Mounting body of an electric rod cylinder. It carries the motor and leads its heat to the machine. Heights run forward from the rear cover's rim; the plug is on +x.

- Machine plate at 27.5: four fixings on a 42 mm square, for M5 from the front, M3 straight through, or a rear bracket's M4.
- Motor plate, Ø44.6, bears at 19.5. Its four M3 threads lie on a 28 mm circle at 45°; screw heads (5.5 × 3) on 0.5 mm sealing washers stay below the machine plate.
- Guide tube Ø19.99 passes through, with a 22.6 × 1.5 collar, coned to 21.2 at its front, ahead of the motor plate and a 20 × 1 O-ring.
- Behind the motor plate: a board Ø45.2 and a turning rotor Ø44.6.
- Cover: bore 48.8, 7 deep, removable, O-ring 47 × 1.
- Plug: 25.4 square, centred at 13.75, seat 33 off axis, M2.5 on a 19.8 square, wire opening Ø16. Wires crest at height 21.1, x = 14 to 20.
- 315 N along the axis; 1,000 a year; neighbours at 55 mm pitch.

The part joins five neighbours and carries heat, so it is milled from aluminium 6061-T6. It is 50 mm wide, inside the 55 mm pitch.

A 45.8 mm pocket, open to the rear, clears the board by 0.3 mm and the rotor by 0.6 mm all round. It leaves an 8 mm front wall. The counterbores are 3.8 mm deep: washer and head take 3.5 mm, and 4.2 mm of metal stays under them. A shallow recess in the pocket's floor, 2.2 mm deep, makes room for the wires' crest.

The cover presses onto a 48.88 mm spigot, 0.08 mm over its bore, light enough to be drawn off. Both O-ring grooves leave 0.8 mm for 1 mm cord, a squeeze of about a fifth. Under the cover's groove the spigot is only 0.7 mm thick.

Each corner hole is threaded M5 for 13 mm from the front and M4 for 12 mm from behind. The 3.3 mm bore between them lets an M3 screw through.

The model, in CadQuery:

```python
"""Flange."""

import cadquery as cq

EDGE = 0.3  # broken edges
LEAD_IN = 0.5
M2_5 = (2.5, 0.45)
M4 = (4, 0.7)
M5 = (5, 0.8)
CUP_D = 50
CUP_MOUTH = 48.8
FLANGE_W, FLANGE_L, FLANGE_T = 50, 58, 27.5
FLANGE_SIDE = FLANGE_L - FLANGE_W / 2  # the face that takes the connector
FLANGE_CORNER, BEVEL_X, BEVEL_Y = 2, 10, 11
MOUNT_SQUARE, MOUNT_FRONT, MOUNT_REAR = 42, 13, 12  # M5 from the front, M4 from the rear; an M3 screw passes through
CARRIER_CIRCLE, COUNTERBORE_D = 28, 6
COUNTERBORE_DEEP, CARRIER_HOLE = 3.8, 3.4
SPIGOT_D, SPIGOT_L = CUP_MOUTH + 0.08, 6.5  # light press seat of the cup, which a collet draws off for service
SEAL_DEEP = 0.8
SEAL_WIDE = 1.4
CUP_SEAL_AT = -3.9
GLAND_LEAD_D, GLAND_LEAD_L = 23.2, 1.4  # 30 degree lead-in of the guide tube's O-ring
POCKET_D, POCKET_FLOOR = 45.8, 19.5
ARCH_X, ARCH_D, ARCH_DEEP = 17.6, 10, 2.2  # here the wires crest on their way to the plug
WIRE_BORE, CONNECTOR_TAP = 16, 6.2
BEARING_BORE = 20
COLLAR_T = 1.5
BASE_SQUARE = 19.8


def core(thread):
    """Tap drill of a thread."""
    return round(thread[0] - thread[1], 2)


def turned(points):
    """A solid turned about the z axis, from (diameter, height) points."""
    return cq.Workplane("XZ").polyline([(d / 2, z) for d, z in points]).close().revolve(360, (0, 0), (0, 1))


def flange_outline():
    half, bevel = FLANGE_W / 2, FLANGE_SIDE - BEVEL_X
    side = [(-half, half - FLANGE_CORNER), (FLANGE_CORNER - half, half), (bevel, half), (FLANGE_SIDE, half - BEVEL_Y)]
    return [(x, -y) for x, y in side] + side[::-1]


spigot = cq.Workplane("XY").circle(SPIGOT_D / 2).extrude(-SPIGOT_L).faces("<Z").edges().chamfer(LEAD_IN)
flange = cq.Workplane("XY").polyline(flange_outline()).close().extrude(FLANGE_T).union(spigot)
root, low, high = CUP_MOUTH - 2 * SEAL_DEEP, CUP_SEAL_AT - SEAL_WIDE / 2, CUP_SEAL_AT + SEAL_WIDE / 2
flange = flange.cut(turned([(root, low), (CUP_D, low), (CUP_D, high), (root, high)]))

# pocket for rotor rim, board and motor plate
flange = flange.cut(
    cq.Workplane("XY", origin=(0, 0, -SPIGOT_L)).circle(POCKET_D / 2).extrude(SPIGOT_L + POCKET_FLOOR)
).cut(
    cq.Workplane("XY", origin=(ARCH_X, 0, POCKET_FLOOR)).circle(ARCH_D / 2).extrude(ARCH_DEEP)
)

# seats of the guide tube's O-ring and its pilot
gland, gland_floor = BEARING_BORE + 2 * SEAL_DEEP, POCKET_FLOOR + COLLAR_T + SEAL_WIDE
flange = flange.cut(turned([
    (0, POCKET_FLOOR), (GLAND_LEAD_D, POCKET_FLOOR), (gland, POCKET_FLOOR + GLAND_LEAD_L), (gland, gland_floor),
    (BEARING_BORE + 2 * EDGE, gland_floor), (BEARING_BORE, gland_floor + EDGE), (BEARING_BORE, FLANGE_T), (0, FLANGE_T),
]))

# mounting holes and the motor plate's screws
flange = (
    flange.copyWorkplane(cq.Workplane("XY", origin=(0, 0, FLANGE_T)))
    .rarray(MOUNT_SQUARE, MOUNT_SQUARE, 2, 2)
    .cskHole(M5[0], M5[0] + 0.2, 90, MOUNT_FRONT)
    .rarray(MOUNT_SQUARE, MOUNT_SQUARE, 2, 2)
    .hole(core(M5), MOUNT_FRONT + 1.75 * M5[1])
    .rarray(MOUNT_SQUARE, MOUNT_SQUARE, 2, 2)
    .hole(core(M4))
    .polarArray(CARRIER_CIRCLE / 2, 45, 360, 4)
    .cskHole(COUNTERBORE_D, COUNTERBORE_D + 2 * EDGE, 90, COUNTERBORE_DEEP)
    .polarArray(CARRIER_CIRCLE / 2, 45, 360, 4)
    .hole(CARRIER_HOLE, FLANGE_T - POCKET_FLOOR)
)
flange = flange.cut(
    cq.Workplane("XY").rarray(MOUNT_SQUARE, MOUNT_SQUARE, 2, 2).circle(M4[0] / 2).extrude(MOUNT_REAR)
)

# seat of the connector, its tapped holes drilled two and a half pitches deeper
flange = (
    flange.copyWorkplane(cq.Workplane("YZ", origin=(FLANGE_SIDE, 0, FLANGE_T / 2)))
    .pushPoints([(0, 0)])
    .cskHole(WIRE_BORE, WIRE_BORE + 2 * EDGE, 90, FLANGE_SIDE - POCKET_D / 2 + 2)
    .rarray(BASE_SQUARE, BASE_SQUARE, 2, 2)
    .cskHole(M2_5[0], M2_5[0] + 0.1, 90, CONNECTOR_TAP)
    .rarray(BASE_SQUARE, BASE_SQUARE, 2, 2)
    .hole(core(M2_5), CONNECTOR_TAP + 2.5 * M2_5[1])
)

result = flange
```
